Two depth cameras look out of the front of a transport robot, one left and one right. Each needs a bracket on the chassis floor, and I want one part for both sides: 800 a year.

The camera is 90 × 25 × 25 mm and weighs 72 g. It stands nearly upright. On its back are two M3 threads 45 mm apart, and a USB plug 35 mm above the centre.

Take as datum the point on the floor below the centre of the camera's back, with x forward along its view. That centre is 52 mm up. The camera looks 12° upward. Seen along its view it also leans 16° from upright, the left one to one side and the right one to the other. The floor is 2 mm steel with two 4.5 mm holes at x = −8, 16 mm apart, reached with a driver only from below.

With 72 g to hold, stiffness is easy and the angles matter. I choose 2 mm S235 sheet, laser-cut and bent once, 30 mm wide.

The foot lies on the floor, and the back rises from its front end, leaning 12° to the rear. The camera screwed flat against it then looks 12° up. The bend lies just under 10 mm ahead of the datum, which brings the camera's back to its point at 52 mm height.

The opposite leans would normally ask for a left and a right part. Instead the back has four 3.4 mm holes, on two lines that cross at the camera's centre at 16° to either side. Each camera uses one pair. The back ends 27 mm above that centre, below the USB plug.

Since the screws come from below, the foot has two 5.4 mm holes for M4 clinch nuts, because 2 mm sheet is too thin for a good thread. They set the sheet's width. An M4 clinch nut needs about 6.9 mm from its centre to the edge, or the edge bulges when the nut is pressed in. With the holes 16 mm apart, a sheet of 28 mm would leave 6 mm at each side; 30 mm leaves 7 mm.

CAD program (build123d, mm):

```python
"""Camera bracket. One bracket serves both cameras: it has the holes for a lean to either side"""

import math
from build123d import *

SIDES = (1, -1)  # here left, right: the front cover's x points to the robot's left
CORNERS = ((1, 1), (-1, 1), (1, -1), (-1, -1))  # all pairs of signs, for the four camera holes
CLEAR = {3: 3.4, 4: 4.5, 5: 5.5, 8: 9, 10: 11, 12: 12.5}  # clearance holes by thread
CLINCH_HOLE = 5.4  # for the M4 clinch nuts that give 2 mm sheet its threads
SHEET = 2
WALL = 3
SKIRT_Y = 386
SKIRT_DEPTH = 35
CAMERA_X, CAMERA_Z, CAMERA_SUNK = 61, 115, 17
CAMERA_TOE, CAMERA_RISE, CAMERA_LEAN = 18, 12, 16
CAMERA_W = 25
CAMERA_PITCH = 45
TUB_Z = 55
TUB_FLOOR = TUB_Z + SHEET


def facing(at, out, across=None):
    """A place whose z points along out, and whose x along across."""
    return Location(Plane(origin=at, z_dir=out, x_dir=across))


def spot(place, x=0, y=0, z=0):
    """A point of a placed piece, in the frame in which its place is given."""
    return [round(v, 3) for v in (place * Pos(x, y, z)).position]


TURNS = (Rot(0, 0, 0), Rot(0, 0, 180))  # the robot's front cover stands half a turn from the rear one
END_SKIRTS = [turn * facing((0, -SKIRT_Y, 0), (0, -1, 0), (1, 0, 0)) for turn in TURNS]  # rear, front
FACETS = [Pos(s * CAMERA_X, CAMERA_Z, SKIRT_DEPTH - CAMERA_SUNK) * Rot(0, -s * CAMERA_TOE, 0) * Rot(-CAMERA_RISE, 0, 0) * Rot(0, 0, 90 - s * CAMERA_LEAN) for s in SIDES]
CAMERAS = [END_SKIRTS[1] * facet * Pos(0, 0, -WALL - 1 - CAMERA_W) for facet in FACETS]  # left, right
CAMERA_HEIGHT = CAMERAS[0].position.Z - TUB_FLOOR
CAMERA_FEET = ((-8, -8), (-8, 8))


def bent(points, thickness=SHEET):
    """The section of a bent sheet on the XZ plane, from the corners of its middle line."""
    with BuildSketch(Plane.XZ) as section:
        with BuildLine():
            FilletPolyline(*points, radius=1.5 * thickness)
        trace(line_width=thickness)
    return section.sketch


back = Pos(0, 0, CAMERA_HEIGHT) * Rot(0, 90 - CAMERA_RISE, 0)
top = spot(back, -27, 0, -SHEET / 2)
heel = top[0] + (top[2] - SHEET / 2) * math.tan(math.radians(CAMERA_RISE))
with BuildPart() as bracket:
    extrude(bent([(-15, SHEET / 2), (heel, SHEET / 2), (top[0], top[2])]), 15, both=True)  # leaves 7 beside the clinch nuts' centres, which need 6.9
    with Locations(*[back * Rot(0, 0, s * CAMERA_LEAN) * Pos(k * CAMERA_PITCH / 2, 0, 0) for s, k in CORNERS]):
        Hole(CLEAR[3] / 2, SHEET + 1)
    with Locations(*[(x, y, SHEET) for x, y in CAMERA_FEET]):
        Hole(CLINCH_HOLE / 2, SHEET)

result = bracket.part
```
